Some oil vapour creeps upwards from the top nozzle of our diffusion pump. I want a cooled hood over that nozzle to catch it. Datum: the nozzle's flat top.

The nozzle is 173 across at its lip, 50 below the datum. The main jet leaves the lip falling 48 for every 33 outwards, and the hood must stay out of it. An M10 rod rises on the axis, with nuts up to 17 above the datum; two more nuts can hold your hood anywhere above those. A water-cooled plate, 160 across, lies on top with its underside at 31; a slot in it, 28 wide, clears the rod and the nut above your hood. Six M4 screws on a 136 circle pull it down into clinch nuts with 5.4 shanks.

The hood must not touch the hot nozzle, and should stay under 260 across so that gas gets by. Allow for 150 W. Vacuum, silicone oil, 200 a year.

All the heat leaves through the flat top, so the skirt has to conduct. With 150 W spread over a 93 mm skirt, 3 mm copper warms by about 75 × 93 / (0.39 × 1,850) = 10 K from top to lip. Steel would warm by over 70 K and catch less.

The flat is 161 across up to its rounded edge, just enough for the cooled plate. From there the skirt widens to 224 inside and drops 89, ending 11 below the nozzle's lip. It passes the lip with about 22 mm to spare and ends some 28 above the line of the jet.

The shape has a flat end, one rounded corner and opens one way, so it is spun over a single mandrel. A 10.5 hole takes the rod and six 5.4 holes the clinch nuts. It is nickel plated.

The part in OpenSCAD (millimetres):

```openscad
// Cold cap, drawn upside down: z = 0 is the inside of its flat, which sits 28 above the nozzle's flat top.

$fn = 240;

CORNER = 6;
COLD = [[5.25, 0], [85, 0], [112, 89]];
COLD_T = 3;
COOLER_CIRCLE = 136;
COOLER_HOLES = 6;
CLINCH = 5.4;

eps = 0.1;
ARC_STEPS = 24;

// Flat, rounded corner and wall, moved outwards by t
function mandrel(profile, t = 0) =
    let (
        leg = profile[2] - profile[1],
        slope = atan2(leg[1], leg[0]),
        centre = profile[1] + CORNER * [-tan(slope / 2), 1]
    )
    concat(
        [profile[0] + [0, -t]],
        [for (i = [0 : ARC_STEPS])
            let (a = slope * i / ARC_STEPS)
            centre + (CORNER + t) * [sin(a), -cos(a)]],
        [profile[2] + t * [sin(slope), -cos(slope)]]
    );

// A spinning with its flat end down
module spun(profile, t) {
    inner = mandrel(profile);
    outer = mandrel(profile, t);
    rotate_extrude()
        polygon(concat(
            outer,
            [for (i = [len(inner) - 1 : -1 : 0]) inner[i]]
        ));
}

difference() {
    spun(COLD, COLD_T);
    for (k = [0 : COOLER_HOLES - 1])
        rotate([0, 0, 360 / COOLER_HOLES * k])
            translate([COOLER_CIRCLE / 2, 0, -COLD_T - eps])
                cylinder(d = CLINCH, h = COLD_T + 2 * eps);
}
```
